Two carbon rails under a quadcopter carry its battery and payload. Four of these brackets hold the rails to the hub's lower plate, each through a rubber grommet.

Datum: the rail's axis. The plate's underside is 11 mm above it. M3 screws come down through the plate, 8 mm to each side of the axis. The grommet has a 14 mm waist, 8 mm long, between 17 mm lips. It must snap in and stay put while the rail is pushed through.

When the safety tether catches the aircraft, the most loaded bracket takes about 60 N downward. Dry indoor use. The yearly number is 80.

The grommet fixes the heart of the part: a 14 mm hole through an 8 mm thick plate, so that both lips bear on its faces.

Around the hole the bracket is 24 mm wide, which leaves 5 mm at each side and 4 mm below. At 60 N the two sides, 5 x 8 mm each, see 60 / 80 = 0.75 MPa, so handling and the inserts decide the size, not the load. The lower corners are rounded to 11 mm, since the square corners would carry nothing.

The flat top bears on the plate over the full 24 x 8 mm. Two blind holes, 4 mm wide and 5 mm deep, take M3 inserts, because screws cut straight into nylon wear when the bracket is removed. About 1.5 mm of nylon remains between each hole and the grommet's bore.

PA12 powder printing suits 80 small brackets a year: they fill gaps in a build of larger parts.

The model, in CadQuery:

```python
"""Rail hanger. Its origin is on the rail's axis."""

import cadquery as cq

POWER_Z = 163
RAIL_Z = 152
INSERT_D = 4
INSERT_HOLE = 5
HANGER_W = 24
HANGER_T = 8
HANGER_BORE = 14
HANGER_SCREWS = 16

rise = POWER_Z - RAIL_Z
height = rise + HANGER_W / 2 - 1
hanger = (
    cq.Workplane("XZ")
    .center(0, rise - height / 2)
    .rect(HANGER_W, height)
    .extrude(HANGER_T / 2, both=True)
    .edges("|Y and <Z")
    .fillet(HANGER_W / 2 - 1)
    .faces("<Y")
    .workplane(origin=(0, 0, 0))
    .hole(HANGER_BORE)
    .faces(">Z")
    .workplane(origin=(0, 0, 0))
    .pushPoints([(side * HANGER_SCREWS / 2, 0) for side in (-1, 1)])
    .hole(INSERT_D, INSERT_HOLE)
)

result = hanger
```
